Riders turn this screw on the trail to set how hard a pedal holds the shoe. Its head rests on a washer with a 5 mm hole and four ramped pads, 0.15 high, which need a square 5.4 mm across flats to click on; from that resting face the shank passes a bar that ends at 5.8, carries a DIN 6799 clip for a 3.2 groove so that it can't fall out, and moves a nut plate 2.28 thick, tapped M4 x 0.7, whose near face travels from 13.3 to 10.8 and must stop there. Springs push the plate away with up to 240 N, 3 mm off the screw's axis. Unscrewed too far, it must turn idly before the clip is forced against the bar; 400,000 a year, in mud.

The off-centre push bends the screw with 720 N mm. In the thread's undercut, 3.1 mm across, that and the pull make about 280 MPa. Boron steel 23MnB4, cold headed, thread rolled and tempered to class 10.9, has ample margin, also for a heavy hand on the key.

- **Stop:** a plain 4.8 shank ends in a shoulder at 10.8, where the nut plate comes to rest.
- **Thread:** M4 up to 15.3. With the plate at 13.3 it still holds by 2 mm, then runs out.
- **Clip groove:** at 8.2, which leaves 2.4 between clip and bar. The thread lets go first, so the clip is never forced.
- **Head:** 7.6 across and 2.2 high, conical, with a 3 mm hex socket. The click square under it is 0.3 high with rounded corners, so it clears the pads and can be headed in one piece.

CAD program (CadQuery, mm):

```python
"""Tension screw."""

import math

import cadquery as cq

ADJUST_SEAT = -29.5
ADJUST_D = 4
ADJUST_PITCH = 0.7
ADJUST_L = 15.3
ADJUST_TRAVEL = 2.5
REST_Y = 14.5
SHOULDER_D, UNDERCUT_D = 4.8, 3.1  # the screw's plain shank, and the thread's undercut at its end
BUTTON_D, BUTTON_H, BUTTON_TOP, BUTTON_SOCKET, BUTTON_SOCKET_DEPTH = 7.6, 2.5, 4.6, 3, 1.7
CLICK_AF, CLICK_R, CLICK_H = 5.4, 0.3, 0.3  # a square under the head, whose edges ride up the washer's ramps
CLICK_LIFT = 0.15
CLIP_GROOVE = 3.2
CLIP_T = 0.6
CLIP_PLAY = 0.05
CLIP_AT = 8.2  # from the head: the thread runs out of the nut plate before the clip meets the end bar
TAB_WASHER_T = 0.76
NUT_T = 2.28
NUT_SLACK = -REST_Y - NUT_T
NUT_TIGHT = NUT_SLACK - ADJUST_TRAVEL
CLICK_FLOOR = TAB_WASHER_T - CLICK_LIFT
HEAD_Y = ADJUST_SEAT - CLICK_FLOOR
SHOULDER_L = NUT_TIGHT - HEAD_Y
BUTTON = [(BUTTON_D / 2, CLICK_H), (BUTTON_D / 2, CLICK_H + 0.6), (BUTTON_TOP / 2, BUTTON_H)]  # r, z
ADJUST_THREAD_END = -SHOULDER_L - ADJUST_PITCH

profile = [
    (0, -ADJUST_L),
    (ADJUST_D / 2, -ADJUST_L),
    (ADJUST_D / 2, ADJUST_THREAD_END),
    (UNDERCUT_D / 2, ADJUST_THREAD_END),
    (UNDERCUT_D / 2, -SHOULDER_L),
    (SHOULDER_D / 2, -SHOULDER_L),
    (SHOULDER_D / 2, -CLIP_AT - CLIP_T - CLIP_PLAY),
    (CLIP_GROOVE / 2, -CLIP_AT - CLIP_T - CLIP_PLAY),
    (CLIP_GROOVE / 2, -CLIP_AT),
    (SHOULDER_D / 2, -CLIP_AT),
    (SHOULDER_D / 2, CLICK_H),
    *BUTTON,
    (0, BUTTON_H),
]
click = (
    cq.Workplane("XY")
    .box(CLICK_AF, CLICK_AF, CLICK_H, centered=(True, True, False))
    .edges("|Z")
    .fillet(CLICK_R)
)
socket = (
    cq.Workplane("XY", origin=(0, 0, BUTTON_H))
    .polygon(6, BUTTON_SOCKET / math.cos(math.pi / 6))
    .extrude(-BUTTON_SOCKET_DEPTH)
)
screw = (
    cq.Workplane("XZ")
    .polyline(profile)
    .close()
    .revolve(360, (0, 0), (0, 1))
    .union(click)
    .cut(socket)
)

result = screw
```
